A hoist's gripper holds wafer pods by their top flange, between two facing chucks that slide apart. Millimetres, chuck closed: x outward from the pod's axis, z up from the guide blocks' tops. Its twin, turned by 180°, lies beyond x 0.

- Flange: 142 square, underside z −37. Reach 12 under it; clear it by 8 after 20 of travel.
- Two guide blocks, 35 long, centred at x 26, y ±45; M3 threads at ±7.5 and ±10 from their centres.
- Drive nut: underside z 6, M3 screws at x 30, y ±9.
- The gripper plate, z −21 to −13, has a slot from x 73 to 99, y ±64. Its ends stop the travel.
- A 36 mm collar on the pod's axis rises to z 8.
- A sensor looks for an M3 screw's head at x 76, y −60, z −9.5.
- Snagged pod: 1,270 / 2 = 635 N per chuck.
- 600 a year.

The chuck has to come from above the gripper plate, pass through its slot and hook under the flange. That gives a section like a C, the same over the whole width of 120 mm. I have it extruded in aluminium 6061-T6, saw it to length, and mill only the holes and the relief. A year takes 600 × 0.12 = 72 m.

The neighbours set two thicknesses. The top is 6 mm, from guide block to drive nut. The web is 6 mm too, because the slot is 26 mm long and the travel 20 mm.

The lip is 5 mm thick and reaches in to x 59, 12 mm under the flange. Its tip is chamfered, so it slides under a flange that hangs slightly low.

A snag bends the top most at the guide blocks' edge: 635 × 22.5 = 14.3 N m, or 20 MPa. A round relief of 20 mm radius clears the collar by 2 mm.

The part in OpenSCAD (millimetres):

```openscad
// Chuck. Its lip reaches under the 142 square top flange of a 300 mm FOUP. x = 0 is the pod's axis, z = 0 the top of its guide blocks.

$fn = 96;
eps = 0.01;

CLEAR_M3 = 3.4;
GUIDE_H = 13;
GUIDE_SCREWS = [for (x = [-7.5, 7.5], y = [-10, 10]) [x, y]];
SPOT_FACE = 1;
SENSOR_H = 7;
POD_FLANGE = 142;  // square
POD_FLANGE_Z = 360;  // its underside with the gripper home
GRIP_Z = 376;
GRIP_T = 8;
GRIP_TOP = GRIP_Z + GRIP_T;
GRIP_RAIL_Y = 45;
GRIP_BLOCK_X = 26;
CHUCK_Z = GRIP_TOP + GUIDE_H;
CHUCK_T = 6;
CHUCK_W = 120;
CHUCK_OVERLAP = 12;
CHUCK_WEB = POD_FLANGE / 2 + 2;
CHUCK_HEEL = 9;
CHUCK_RELIEF = 40;  // the cone's collar rises through the relief
CHUCK_SCREWS = [for (y = [-GRIP_RAIL_Y, GRIP_RAIL_Y], p = GUIDE_SCREWS) [GRIP_BLOCK_X, y] + p];
GRIP_NUT_X = 30;
GRIP_NUT_SCREWS = [for (y = [-9, 9]) [GRIP_NUT_X, y]];
CHUCK_FLAG = [CHUCK_WEB + CHUCK_T / 2, GRIP_TOP + SENSOR_H / 2 - CHUCK_Z];  // x, z of the screw whose head the sensors see
CHUCK_FLAG_DEEP = 12;

lip = POD_FLANGE_Z - CHUCK_Z;
tip = POD_FLANGE / 2 - CHUCK_OVERLAP;
back = CHUCK_WEB + CHUCK_T;

// Points of a quarter circle, from one angle to another
function arc(centre, r, from, to, steps = 24) =
    [for (i = [0:steps]) let (a = from + (to - from) * i / steps) centre + r * [cos(a), sin(a)]];

section = concat(
    [[CHUCK_HEEL, 0]],
    arc([CHUCK_WEB - 3, -3], 3, 90, 0),
    arc([CHUCK_WEB - 1.5, lip + 1.5], 1.5, 0, -90),
    [[tip + 2, lip], [tip, lip - 1], [tip, lip - 2], [tip + 3, lip - 5]],
    arc([back - 2, lip - 3], 2, -90, 0),
    arc([back - 2, CHUCK_T - 2], 2, 0, 90),
    [[CHUCK_HEEL, CHUCK_T]]
);

// Vertical holes, open at the top of the plate
module holes(diameter, bottom, at = [[0, 0]]) {
    for (p = at)
        translate([p.x, p.y, bottom])
            cylinder(d = diameter, h = CHUCK_T + eps - bottom);
}

difference() {
    rotate([90, 0, 0])
        linear_extrude(CHUCK_W, center = true)
            polygon(section);

    holes(CHUCK_RELIEF, -eps);
    holes(CLEAR_M3, -eps, CHUCK_SCREWS);
    holes(6.5, CHUCK_T - SPOT_FACE, CHUCK_SCREWS);
    holes(3, -eps, GRIP_NUT_SCREWS);

    translate([CHUCK_FLAG[0], CHUCK_FLAG_DEEP - CHUCK_W / 2, CHUCK_FLAG[1]])
        rotate([90, 0, 0])
            cylinder(d = 3, h = CHUCK_FLAG_DEEP + eps);
}
```
